- Base of a small air-driven clamp on a welding fixture's table.
- Datum: centre line and front face of the clamp's sheet cover, on the table top.
- Table threads: M8 at (±80, 30) and (±80, 165).
- Four pillars, 20 in diameter and 70 high, carry the clamp cylinder at (±18.5, 33) and (±18.5, 91). Each has an M8 stud 14 long.
- The cylinder is 42 high; its axis must lie 106 above the table. The pad it drives skims an electrode with a gap of 0.4.
- Cover: 230 wide outside, of 1.5 sheet, closed in front and open behind at y 195. M4 screws enter its sides at y 55 and 140, 7.5 above the table.
- Push: 295 N along y. Weld spatter.
- 20 a year.

Height decides this part: 106 less 70 of pillar and 21 of half cylinder leaves 15. With a gap of only 0.4 at the pad, rolled plate is not true enough. The blank is laser-cut from thicker 6061-T6, faced on both sides to 15 and anodised.

At 227 x 191 the plate fills the cover from side to side and stops 2.5 short of its front sheet. The cover therefore screws to the plate's edges, with two M4 threads, 8 deep, on each side.

Four 9 mm holes take the screws into the table. Four M8 threads through the plate take the pillars; 15 of thickness holds their whole 14 mm studs.

The push acts 106 up: 295 N x 0.106 = 31 N·m. Over screw rows 135 apart that is about 115 N for each of two screws, so size follows from the neighbours, not from strength.

The model, in build123d:

```python
"""Clamp plate."""

import math
from build123d import *

SHEET_T = 1.5
AXIS_Y = 480
WORK_W = 40
SLIDE_HOLE_Y = 18.5
SLIDE_PLATE_T = 15
CLAMP_ROD_L = 150
YOKE_OUT = 16
FINGER_T = 20
TOE_L = 16
CLAMP_SPARE = 3
CLAMP_STROKE = 50
CLAMP_Y = AXIS_Y - WORK_W / 2 + CLAMP_SPARE - CLAMP_STROKE - TOE_L - FINGER_T - CLAMP_ROD_L - YOKE_OUT
BOX_HALF = 115
BOX_Y0 = 105
BOX_Y1 = 300
BOX_SCREW_Y = (55, 140)
FRONT_PLATE_SCREWS = [(x, y) for x in (-80, 80) for y in (135, 270)]
AIR_PORT, AIR_PORT_PITCH = 9.73, 0.907
PORT = 13.16
PORT_DRILL = 11.8
PORT_PITCH = 1.337
MAIN = 20.96
MAIN_DRILL = 19
MAIN_PITCH = 1.814
PITCH = {3: 0.5, 4: 0.7, 5: 0.8, 6: 1, 8: 1.25, 10: 1.5, 12: 1.75, 16: 2, 24: 2, PORT: PORT_PITCH, MAIN: MAIN_PITCH, AIR_PORT: AIR_PORT_PITCH}
CORE = {3: 2.5, 4: 3.3, 5: 4.2, 6: 5, 8: 6.8, 10: 8.5, 12: 10.2, 16: 14, PORT: PORT_DRILL, MAIN: MAIN_DRILL}
CLEAR = {3: 3.4, 4: 4.5, 5: 5.5, 6: 6.6, 8: 9, 10: 11, 12: 13.5, 16: 17.5}
RIGHT, LEFT, BACK, FRONT, UP, DOWN = (Vector(v) for v in ((1, 0, 0), (-1, 0, 0), (0, 1, 0), (0, -1, 0), (0, 0, 1), (0, 0, -1)))
CUT = Mode.SUBTRACT


def at(x=0, y=0, z=0, up=UP, along=None):
    """A place whose z axis points along up, and whose x axis points along `along`."""
    return Plane((x, y, z), along if along is not None else BACK if abs(up.X) > 0.1 else RIGHT, up).location


def both(v, middle=0):
    return (middle - v, middle + v)


def grid(xs, ys):
    return [(x, y) for x in xs for y in ys]


def beside(points, x, up):
    return [at(x, y, z, up) for y, z in points]


def datum(u, v):
    """A sketch plane that takes the station's own sizes, with the piece's origin at u, v."""
    return Plane((-u, -v, 0))


def rect(x0, x1, y0, y1, r=0, mode=Mode.ADD):
    with Locations(((x0 + x1) / 2, (y0 + y1) / 2)):
        if r:
            RectangleRounded(abs(x1 - x0), abs(y1 - y0), r, mode=mode)
        else:
            Rectangle(abs(x1 - x0), abs(y1 - y0), mode=mode)


def circles(d, points):
    with Locations(*points):
        Circle(d / 2, mode=CUT)


def disc(d, z0, z1, places=(Location(),), mode=Mode.ADD):
    with Locations(*[place * Pos(0, 0, (z0 + z1) / 2) for place in places]):
        Cylinder(d / 2, abs(z1 - z0), mode=mode)


def holes(d, depth, places):
    disc(d, -depth, 0, places, CUT)


def tapped(size, depth, places):
    """Blind threads, drilled three pitches deeper."""
    holes(size, depth, places)
    holes(CORE[size], depth + math.ceil(3 * PITCH[size]), places)


def slide_holes(stroke):
    return grid((-15, -23 - stroke), both(SLIDE_HOLE_Y))


with BuildPart() as piece:
    with BuildSketch(datum(0, BOX_Y0)):
        rect(*both(BOX_HALF - SHEET_T), BOX_Y0 + 4, BOX_Y1)
        circles(CLEAR[8], FRONT_PLATE_SCREWS)
        circles(8, [(v, CLAMP_Y + u) for u, v in slide_holes(CLAMP_STROKE)])
    extrude(amount=SLIDE_PLATE_T)
    for way in (LEFT, RIGHT):
        tapped(4, 8, beside(grid(BOX_SCREW_Y, [SLIDE_PLATE_T / 2]), way.X * (BOX_HALF - SHEET_T), way))

result = piece.part
```
